A mobile robot's foot has two horizontal plates, and eight equal posts hold the upper one over the lower one.

- Distance between the plates' facing sides: 100 mm.
- Both plates have 9 mm holes for M8 screws in line with the post's axis.
- The lower screw enters the post by 12 mm, the upper one by 19 mm.
- During assembly the upper plate first rests 5 mm too high, and the upper screws must draw it down.
- Load on the worst post: 300 N pushing, 100 N pulling.
- Dry indoor use.
- Eight are needed, once.

The post has to set 100 mm exactly and take a long screw at one end. I cut it from 20 mm bright aluminium bar and face it to length, so the bar's own surface stays as it is.

The load decides little: 300 N on the threaded section, 314 − 50 = 264 mm², is about 1 N/mm². The diameter comes from the seat. After the 0.5 mm end chamfers, a ring 5 mm wide bears round each 9 mm hole.

Both ends are tapped M8, 22 mm deep. That takes the upper screw's 19 mm with 3 mm to spare. With the plate still 5 mm high, 14 mm of thread already holds, enough to pull it down. The lower end needs less, but equal ends mean that the post can't be fitted the wrong way up.

The part in OpenSCAD (millimetres):

```openscad
// Deck post.

$fn = 96;
eps = 0.01;

DRUM_Z1 = 247;
PITCH = [[2, 0.4], [2.5, 0.45], [3, 0.5], [4, 0.7], [5, 0.8], [6, 1], [8, 1.25]];
TAP_DRILL = [[2, 1.6], [2.5, 2.05], [3, 2.5], [4, 3.3], [5, 4.2], [6, 5], [8, 6.8]];
LEAD = 0.5;  // chamfer round the post's ends

CASTOR_H = 100;
CASTOR_RISE = 40;
BASE_Z = CASTOR_H + CASTOR_RISE;
BASE_T = 8;
DECK_Z = DRUM_Z1 + 1;
POST_D = 20;

// Blind threads, with the core drilled two pitches further.
module tap(m, depth) {
    core_depth = depth + 2 * lookup(m, PITCH);
    translate([0, 0, -depth])
        cylinder(d = m, h = depth + eps);
    translate([0, 0, -core_depth])
        cylinder(d = lookup(m, TAP_DRILL), h = core_depth);
}

module pillar(d, length, m, depth) {
    difference() {
        rotate_extrude()
            polygon([
                [0, 0],
                [d / 2 - LEAD, 0],
                [d / 2, LEAD],
                [d / 2, length - LEAD],
                [d / 2 - LEAD, length],
                [0, length]
            ]);
        translate([0, 0, length])
            tap(m, depth);
        mirror([0, 0, 1])
            tap(m, depth);
    }
}

pillar(POST_D, DECK_Z - BASE_Z - BASE_T, 8, 22);
```
